Background: the lower bearing of an upright vacuum pump slips into its housing from below, and something has to hold it there.
- Bearing outer ring: 47 outside, 40 inside, flush with the housing's face.
- Housing face: lies in a recess of 74 diameter, with three M4 threads on a 60 circle at 75°, 195° and 315°.
- Three 4 mm drain drillings open on the same circle at 15°, 135° and 255° and must stay open.
- The shaft's nozzle collar, 26 across, spins in the middle, and the bearing's oil drains past it.
- Load: 374 N downward, from rotor weight and spring.
- Oil and fore-vacuum; 200 a year.

A flat ring does this, and a laser cuts it with all its holes in one go, so it needs no machining. I choose 3 mm 304 sheet, which needs no coating in oil and vacuum.

The 40 mm bore matches the inside of the bearing's outer ring. The plate therefore covers the ring's full 3.5 mm face, touches nothing that turns, and leaves 7 mm round the nozzle collar for oil. The outside is 72 mm, 1 mm clear of the recess all round.

The load acts about 8 mm inside the screws. Even if each screw's third of it bent only a 10 mm strip, the stress would be 6 × 125 × 8.25/(10 × 3²) = 69 MPa, so 3 mm is ample. Three 4.5 mm holes take the screws, and three 4 mm holes between them continue the drains.

CAD program (build123d, mm):

```python
"""Bearing plate."""

from build123d import *

CLEAR = {3: 3.4, 4: 4.5, 5: 5.5, 6: 6.6, 8: 9, 10: 11}


def circle(d, count, z, start=0, below=False):
    """Places on a bolt circle; holes and shanks run along each place's -z."""
    return [Rot(0, 0, start + 360 * k / count) * Pos(d / 2, 0, z) * Rot(180 * below, 0, 0) for k in range(count)]


SHOULDER_D = 40
OVERFLOW_D = 4
PLATE_D = 72
PLATE_T = 3
PLATE_CIRCLE = 60
PLATE_HOLES, OVERFLOWS = [circle(PLATE_CIRCLE, 3, 0, start, below=True) for start in (75, 15)]


def turned(*corners, mode=Mode.ADD):
    """Revolves a half section; a corner is (diameter, z) or (diameter, z, chamfer)."""
    with BuildSketch(Plane.XZ) as half:
        Polygon([(d / 2, z) for d, z, *_ in corners], align=None)
        for d, z, size in (corner for corner in corners if len(corner) == 3):
            chamfer(half.vertices().sort_by_distance((d / 2, z, 0))[0], size)
    revolve(half.sketch, Axis.Z, mode=mode)


def ring(bore, d, low, high, mode=Mode.ADD):
    turned((bore, low), (d, low), (d, high), (bore, high), mode=mode)


def holes(places, d, depth):
    with Locations(places):
        Cylinder(d / 2, depth, align=(Align.CENTER, Align.CENTER, Align.MAX), mode=Mode.SUBTRACT)


with BuildPart() as plate:
    ring(SHOULDER_D, PLATE_D, 0, PLATE_T)
    holes(PLATE_HOLES, CLEAR[4], PLATE_T)
    holes(OVERFLOWS, OVERFLOW_D, PLATE_T)

result = plate.part
```
